- Job: stiffens the slim tail cone of a small passenger aircraft under the V-tail, and holds the tail's rear spar.
- The cone here is about 430 mm wide and 410 mm high outside, nearly elliptical, with a skin of 2.5 mm and a seam strap, 50 mm wide and 2.5 mm thick, inside it along the belly. Datum: its centre, at its widest line.
- The spar's flat web lies against the frame's front face. It is about 170 mm high, centred 40 mm below the datum at the cone's middle, and its two arms rise outward from there at 37 degrees.
- A 30 mm square longeron runs through, centred 168 mm below the datum.
- From the spar up, the cone is cut open for the tail to drop in, as far as 3 mm behind the frame's front face. A cover glued to the cone closes it.
- The tail rotors lift ahead of both tail frames, so the rear spar presses down on this one with up to 6.5 kN.
- With one tail rotor stopped, the other still lifts up to 4.9 kN, 2.94 m from the middle, and twists the two tail frames with 14.4 kN m together.
- Inside the cone, dry, with vibration. 50 a year.

This frame works mostly as a bonding surface. The spar covers a band of roughly 300 × 170 mm, so 6.5 kN spreads to about 0.13 MPa in the glue. A ring would have glue enough for that. The twist asks for more: if the two frames share it evenly, 7.2 kN m comes here, and the glue at the band's corners sees about 2.5 MPa. That argues against a ring, which would leave only the spar's ends glued. I keep a nearly full disc.

The rim is the weak spot. It encloses 135,000 mm², so in a 6 mm frame the same 7.2 kN m would put 7,200,000 / (2 × 135,000 × 6) = 4.4 MPa into its glue, and 8.9 MPa along the opening, where only 3 mm of it would meet the cone. Good epoxy shears at some 20 MPa when new, and I trust a quarter of that through years of vibration. So the frame is 12 mm thick, with the added 6 mm all to the rear. Along the opening 9 mm of the rim then meets the cone, and the glue sees 2.2 and 3.0 MPa.

It is milled from 12 mm phenolic laminate, which bonds well to the skin and needs no mould for 50 pieces a year. A laser would char the very edge that is glued. A 6 mm cutter leaves 3 mm radii in the longeron's hole, which clear the tube's own 4 mm, and the belly notch's corners are filed square. The outline stops 0.1 mm short of the skin at the rear face, with a shallow notch at the belly for the strap. The rim is cut square and the cone widens forward, so the gap grows to as much as 1.2 mm at the front face, and the glue is a thickened epoxy that fills it. The top has no strap to clear, and a notch there would leave 52 mm of skin unglued, so it has none.

The longeron passes through a square hole with 0.1 mm of play on each side, so the frame can slide along it into place before bonding. There is also a 50 mm round hole 145 mm above the datum, clear of the spar's middle.

The model, in FreeCAD:

```python
"""Rear tail frame, drawn flat: its x and y are the aircraft's x and z. The brief's datum lies at x = 0, y = 1740, and the spar's web on the face at z = 12."""

import math
import FreeCAD as App
import Part
from FreeCAD import Vector

SKIN = 2.5
BOND = 0.1  # bond line
RIDGE = math.tan(math.radians(1))  # draft at the seam of two half shells
FUSELAGE = (
    (-3712, 0, 890, 890, 890, 2.2, 2.2), (-3650, 215, 775, 960, 890, 2.3, 2.3), (-3500, 385, 635, 1095, 900, 2.5, 2.6),
    (-3250, 545, 500, 1310, 920, 2.8, 2.9), (-2900, 680, 400, 1555, 960, 3.1, 3.2), (-2330, 795, 340, 1820, 1000, 3.4, 3.4),
    (-1700, 835, 325, 1990, 1030, 3.2, 3.5), (-1000, 840, 325, 2130, 1050, 3.0, 3.5), (-200, 810, 335, 2232, 1080, 3.0, 3.4),
    (600, 720, 375, 2225, 1180, 3.0, 3.2), (1300, 590, 610, 2170, 1380, 2.8, 2.7), (2000, 460, 930, 2100, 1550, 2.6, 2.4),
    (2800, 345, 1260, 2030, 1670, 2.4, 2.3), (3700, 265, 1470, 1975, 1730, 2.3, 2.3), (4600, 215, 1535, 1945, 1740, 2.2, 2.2),
    (5050, 160, 1590, 1895, 1742, 2.1, 2.1), (5290, 0, 1745, 1745, 1745, 2.0, 2.0))
STATION = 300  # step between the hull's sections, besides those that round its ends
LAP_WALL = 2 * SKIN + BOND
STRAP = 50
FRAME = 12  # for the glue round the rim; it grows rearward from the spar's web
PLAY = 0.1
LONGERON, LONGERON_Z = 30, 1572
TAIL_WEBS = ((4090, 3610), (4602, 4040))  # front and rear spar, at root and tip
TAIL_DUCT = (0, 1885)


def polar(r, degrees, about=(0, 0)):
    return about[0] + r * math.cos(math.radians(degrees)), about[1] + r * math.sin(math.radians(degrees))


def between(a, b, t):
    return a + (b - a) * t


def steps(a, b, count):
    return [between(a, b, k / (count - 1)) for k in range(count)]


def interval(keys, key):
    """The index of the interval between the keys that holds the key."""
    return min(max(sum(k <= key for k in keys) - 1, 0), len(keys) - 2)


def cubic(a, p, b, q, t):
    """The point at t on the cubic from a to b with the end slopes p and q."""
    return a * ((1 + 2 * t) * (1 - t) ** 2) + p * (t * (1 - t) ** 2) + b * (t * t * (3 - 2 * t)) + q * (t * t * (t - 1))


def fair(rows, keys):
    """A smooth curve through the rows that never overshoots them, as a function of keys."""
    rates = [[(v - u) / (k1 - k0) for u, v in zip(a, b)] for a, b, k0, k1 in zip(rows, rows[1:], keys, keys[1:])]
    slopes = [rates[0], *([2 * p * q / (p + q) if p * q > 0 else 0 for p, q in zip(a, b)] for a, b in zip(rates, rates[1:])), rates[-1]]

    def row(key):
        k = interval(keys, key)
        h = keys[k + 1] - keys[k]
        t = (key - keys[k]) / h
        return [cubic(a, h * p, b, h * q, t) for a, b, p, q in zip(rows[k], rows[k + 1], slopes[k], slopes[k + 1])]
    return row


def straight(rows, x):
    """The row at x on straight lines between the rows."""
    k = interval([r[0] for r in rows], x)
    return [between(a, b, (x - rows[k][0]) / (rows[k + 1][0] - rows[k][0])) for a, b in zip(rows[k], rows[k + 1])]


def hull_lines(rows, y, thickness=FRAME, wall=SKIN):
    """Where the skin's inside cuts both faces of a frame, as lines in the frame's own x and y."""
    length = (rows[-1][0] - rows[0][0]) / 2
    centre = rows[-1][0] - length
    row = fair(rows, [math.asin(max(-1, min(1, (r[0] - centre) / length))) for r in rows])

    def point(angle, turn):
        _, w, keel, crown, mid, above, below = row(angle)
        u, v = abs(math.sin(turn)), math.cos(turn)
        n, high = (above, crown - mid) if v > 0 else (below, mid - keel)
        size = (u ** n + abs(v) ** n) ** (-1 / n)
        return Vector(w * u * size, centre + length * math.sin(angle), mid + (high - RIDGE * w * u * size) * v * size)

    def section(angle):
        """The points of a section and the slopes of the smooth curve through them."""
        points = []
        for turn in steps(1e-3, math.pi - 1e-3, 15):
            p = point(angle, turn)
            normal = (point(angle + 1e-4, turn) - p).cross(point(angle, turn + 1e-4) - point(angle, turn - 1e-4))
            points.append(p + normal * (wall / normal.Length))
        for end in (0, -1):
            points[end] = Vector(-0.5, points[end].y, points[end].z)
        slopes = [Vector() for _ in points]
        slopes[0] = Vector(1, 0, -RIDGE) * (points[0] - points[1]).Length
        slopes[-1] = Vector(-1, 0, -RIDGE) * (points[-2] - points[-1]).Length
        for _ in range(50):
            for k in range(1, len(points) - 1):
                slopes[k] = ((points[k + 1] - points[k - 1]) * 3 - slopes[k - 1] - slopes[k + 1]) * 0.25
        return points, slopes

    tip, stations = 0.02, 24 + round((rows[-1][0] - rows[0][0]) / STATION)
    angles = steps(tip - math.pi / 2, math.pi / 2 - tip, stations)
    bay = interval(angles, math.asin((y - thickness / 2 - centre) / length))
    (front, front_slopes), (rear, rear_slopes) = section(angles[bay]), section(angles[bay + 1])

    lines = []
    for level in (y, y - thickness):
        for k in range(len(front) - 1):

            def cut(t):
                a = cubic(front[k], front_slopes[k], front[k + 1], front_slopes[k + 1], t)
                b = cubic(rear[k], rear_slopes[k], rear[k + 1], rear_slopes[k + 1], t)
                return between(a, b, (level - a.y) / (b.y - a.y))

            points = [cut(t) for t in steps(0, 1, 2 + int((cut(1) - cut(0)).Length / 6))]
            lines += [(a.x, a.z, b.x - a.x, b.z - a.z) for a, b in zip(points, points[1:])]
    return lines


def touch(lines, start, degrees, gap=BOND):
    """The point a bond line short of where a ray meets the skin."""
    dx, dy = polar(1, degrees)
    reach = []
    for x, y, ex, ey in lines:
        cross = dx * ey - dy * ex
        if abs(cross) > 1e-9 and 0 <= ((x - start[0]) * dy - (y - start[1]) * dx) / cross <= 1:
            reach.append(((x - start[0]) * ey - (y - start[1]) * ex) / cross)
    return polar(min(r for r in reach if r > 1) - gap, degrees, start)


def plate(edges, thickness):
    return Part.Face(Part.Wire(edges)).extrude(Vector(0, 0, thickness))


def strap_way(y, thickness):
    """The notch in a frame's edge for the strap along the belly."""
    lines = hull_lines(FUSELAGE, y, thickness, LAP_WALL)
    mid = straight(FUSELAGE, y)[4]
    x = STRAP / 2 + 1
    middle = touch(lines, (0.5, mid), -90)[1]
    edge = touch(lines, (x, mid), -90)[1]
    corners = [(-x, edge), (0, middle), (x, edge), (x, edge - 30), (-x, edge - 30), (-x, edge)]
    return plate(Part.makePolygon([Vector(px, py, 0) for px, py in corners]).Edges, thickness)


def frame_plate(rows, y, thickness=FRAME):
    """The whole section of a hull inside its skin, for a frame whose aft face lies at y."""
    lines = hull_lines(rows, y, thickness)
    mid = straight(rows, y)[4]
    side = [Vector(*touch(lines, (0, mid), a), 0) for a in steps(-89.5, 89.5, 61)]
    other = [Vector(-p.x, p.y, 0) for p in side[::-1]]
    edges = []
    for run, following in ((side, other), (other, side)):
        edges += [Part.Arc(a, b, c).toShape() for a, b, c in zip(run[0::2], run[1::2], run[2::2])]
        edges.append(Part.LineSegment(run[-1], following[0]).toShape())
    return plate(edges, thickness)


y = TAIL_WEBS[1][0] + FRAME
thickness = FRAME

# The slot for the longeron
width = LONGERON + 2 * PLAY
longeron_way = Part.makeBox(width, width, thickness, Vector(-width / 2, LONGERON_Z - width / 2, 0))
duct = Part.makeCylinder(25, thickness, Vector(*TAIL_DUCT, 0))

part = frame_plate(FUSELAGE, y, thickness)
part = part.cut(strap_way(y, thickness))  # only the belly has a strap here
part = part.cut(longeron_way).cut(duct)

result = part
Part.show(result)
```
